- Holds the gears that turn a robot's side brush, just above the floor; two in each robot, 100,000 a year.
- Datum: brush axis, at the face of the motor that sits on top; z downward, x toward the motor's axis. Sizes in mm.
- Gears: on two axes only, x 0 and x 17.7, tip radius 14.5, between z 2.8 and 14. The last gear and its shaft, 7.8 across, are one piece on x 0; the shaft leaves downward.
- One gear turns on a 2 mm pin at x 17.7, from z 6.4 to 20.4, which this part must hold.
- A cover with the motor closes the top at z 1.8.
- Chassis: a bore of 11.9 on the brush axis, in a floor from z 21.5 to 24.5; three screw bosses end at z 4.2, at (−17, ±12) and (38.7, 0).
- Torque 0.04 N m, 0.15 N m when jammed. Hair, dust and damp from below; a felt washer round the shaft, 14 across, covers the bore's lower end from z 24.5 to 26.

The shaft comes out where the dirt is, so I want no joint on the underside: a deep cup in ABS, open at the top, with nothing but the shaft's bore below. It is injection moulded in one straight draw, with 0.75 degrees on its walls.

A neck 11.6 mm across fits the chassis bore. It centres the gearbox on the brush and is also the shaft's bearing, 10 mm long with 0.2 mm of play. The long fit resists a brush that is caught at its tip.

The cavity has a radius of 15.2 mm at its mouth and clears the gears by 0.5 mm at the bottom. The pin is pressed into a blind boss that reaches through the floor; only its last 2.6 mm are a tight fit, so the pin starts easily and straight. A 2.4 mm flange carries the three ears, which rest on the chassis bosses and share their screws with the cover.

The pin's boss ends at z 21.1, 0.4 mm above the chassis floor. Case and chassis can each be 0.1 mm out over that height, so at least 0.2 mm of air remains. A boss 0.3 mm longer would have only 0.1 mm below it; at worst it would stand on the floor and keep the ears 0.1 mm off their bosses. The shorter boss still has 0.7 mm of plastic under the pin.

The part in build123d (millimetres):

```python
"""Brush gear case. . Its neck centres it in the chassis and carries the brush's shaft."""

import math
from build123d import *

DRAFT = 1
FINE_DRAFT = 0.5
CASE_DRAFT = 0.75
WALL = 3
SMALL_BLEND = 0.8
BIG_HOLE = 3.2
PIN_TIGHT = 1.982
R_BODY = 175
MODULE = 0.6
PINION_TEETH, WHEEL_TEETH = 12, 47
CENTRES = MODULE * (PINION_TEETH + WHEEL_TEETH) / 2
CASE_FLOOR, CASE_WALL, CASE_DEEP, CASE_R = 1.8, 1.6, 14.2, 16.6
CASE_T = CASE_DEEP + CASE_FLOOR
GEAR_L = 7.3
AT_SECOND = 6.4
Z_DOME_WELL = 11.5
BRUSH_SHAFT_D = 7.8
BRUSH_NECK_D = 11.6
Z_BRUSH_CASE = 36
EAR_T = 2.4
BRUSH_EARS = [(-17, 12), (-17, -12), (CENTRES + 21, 0)]


def lean(height, draft=DRAFT):
    return abs(height) * math.tan(math.radians(draft))


def polar(radius, angle, centre=(0, 0)):
    return centre[0] + radius * math.cos(math.radians(angle)), centre[1] + radius * math.sin(math.radians(angle))


def outline(corners, radius=0):
    with BuildSketch() as sketch:
        Polygon(*corners, align=None)
        if radius:
            fillet(sketch.vertices(), radius)
    return sketch.face()


def rect(x0, x1, y0, y1, radius=0):
    x0, x1 = sorted((x0, x1))
    return outline([(x0, y0), (x1, y0), (x1, y1), (x0, y1)], radius)


def belt(circles, grow=0):
    """The outline of a band drawn round circles (x, y, r), listed counter-clockwise."""
    circles = [((x, y), r + grow) for x, y, r in circles]
    pairs = list(zip(circles, circles[1:] + circles[:1]))
    ways = [math.degrees(math.atan2(b[1] - a[1], b[0] - a[0]) - math.acos((ra - rb) / math.dist(a, b))) for (a, ra), (b, rb) in pairs]
    with BuildSketch() as sketch:
        with BuildLine():
            for ((a, ra), (b, rb)), way, onward in zip(pairs, ways, ways[1:] + ways[:1]):
                Line(polar(ra, way, a), polar(rb, way, b))
                CenterArc(b, rb, way, (onward - way) % 360)
        make_face()
    return sketch.face()


def prism(face, z0, z1, draft=0):
    """The face drawn from z0 to z1; with draft it narrows toward z1, with negative draft it widens."""
    solid = Solid.extrude(Pos(0, 0, z0) * face, (0, 0, z1 - z0))
    if not draft:
        return solid
    walls = [f for f in solid.faces() if abs(f.normal_at().Z) < 0.5]
    return solid.draft(walls, Plane((0, 0, z0), z_dir=(0, 0, z1 - z0)), draft)


def block(x0, x1, y0, y1, z0, z1, draft=0):
    return prism(rect(x0, x1, y0, y1), z0, z1, draft)


def peg(d, z0, z1, at=(0, 0), draft=0):
    """A boss or a hole, d across at z0; with draft it narrows toward z1."""
    base = Plane((*at, z0), x_dir=(1, 0, 0), z_dir=(0, 0, z1 - z0))
    return Solid.make_cone(d / 2, d / 2 - lean(z1 - z0, draft), abs(z1 - z0), base) if draft else Solid.make_cylinder(d / 2, abs(z1 - z0), base)


def boss(d, tip, root, at):
    """A drafted boss that is d across at its tip."""
    return peg(d + 2 * lean(tip - root, FINE_DRAFT), root, tip, at, FINE_DRAFT)


def seat(d, mouth, floor, at=(0, 0)):
    """The bore of a press fit: straight at its floor, with a drafted lead-in."""
    straight = floor + math.copysign(2.6, mouth - floor)
    return peg(d, straight, floor, at) + peg(d + 0.02 + 2 * lean(mouth - straight, CASE_DRAFT), mouth, straight, at, CASE_DRAFT)


def rounded_end(solid, radius, end=-1):
    """The solid with the edges of its top rounded, or with end 0 those of its bottom."""
    return solid.fillet(radius, solid.faces().sort_by(Axis.Z)[end].edges())


def corner_edges(solid, inside=True, longer=0):
    """The edges in which the solid's faces meet at an inside corner, or else at an outside one."""
    meeting, found = {}, ShapeList()
    for face in solid.faces():
        for edge in face.edges().filter_by(lambda edge: edge.length > longer):
            meeting.setdefault(edge, []).append(face)
    for edge, faces in meeting.items():
        at = edge.position_at(0.5)
        a, b = faces[0].normal_at(at), faces[-1].normal_at(at)
        if a.get_angle(b) > 30 and solid.is_inside(at + (a - b) * 0.02) == inside:
            found.append(edge)
    return found


def rooted(solid, floor, way=1):
    """Ribs or a boss, with a blend round the root where they rise from the floor (or, with way -1, hang from it)."""
    slab = block(-R_BODY, R_BODY, -R_BODY, R_BODY, floor, floor - way * 2 * WALL)
    joined = (slab + solid).solid()
    return joined.fillet(SMALL_BLEND, corner_edges(joined).filter_by_position(Axis.Z, floor - 0.01, floor + 0.01)) - slab


def brush_case_outline(grow=0):
    return belt([(0, 0, CASE_R + 0.2), (CENTRES, 0, CASE_R + 0.2)], grow)


def brush_case_flange():
    with BuildSketch() as flange:
        add(brush_case_outline())
        for x, y in BRUSH_EARS:
            add(belt([(x, y, 3.8), (x * 0.6 + (x > 0) * 7, y * 0.6, 6)]))
        with Locations(*BRUSH_EARS):
            Circle(BIG_HOLE / 2, mode=Mode.SUBTRACT)
    return flange.face()


neck_end = Z_BRUSH_CASE - Z_DOME_WELL
with BuildPart() as case:
    add([prism(brush_case_flange(), CASE_FLOOR, CASE_FLOOR + EAR_T), prism(brush_case_outline(-0.05), CASE_FLOOR, CASE_T, CASE_DRAFT)])
    add(rounded_end(prism(brush_case_outline(-CASE_WALL), CASE_FLOOR, CASE_DEEP, CASE_DRAFT), SMALL_BLEND), mode=Mode.SUBTRACT)
    add([rooted(boss(BRUSH_NECK_D, neck_end, CASE_T, (0, 0)), CASE_T), peg(5, AT_SECOND + GEAR_L + 0.2, CASE_DEEP, (CENTRES, 0)), boss(5.4, CASE_T + 5.1, CASE_T, (CENTRES, 0))])  # the pin's boss ends 0.4 mm above the chassis floor
    add([peg(BRUSH_SHAFT_D + 0.2, CASE_DEEP, neck_end, draft=FINE_DRAFT), seat(PIN_TIGHT, AT_SECOND + GEAR_L, AT_SECOND + 14, (CENTRES, 0))], mode=Mode.SUBTRACT)

result = case.part
```
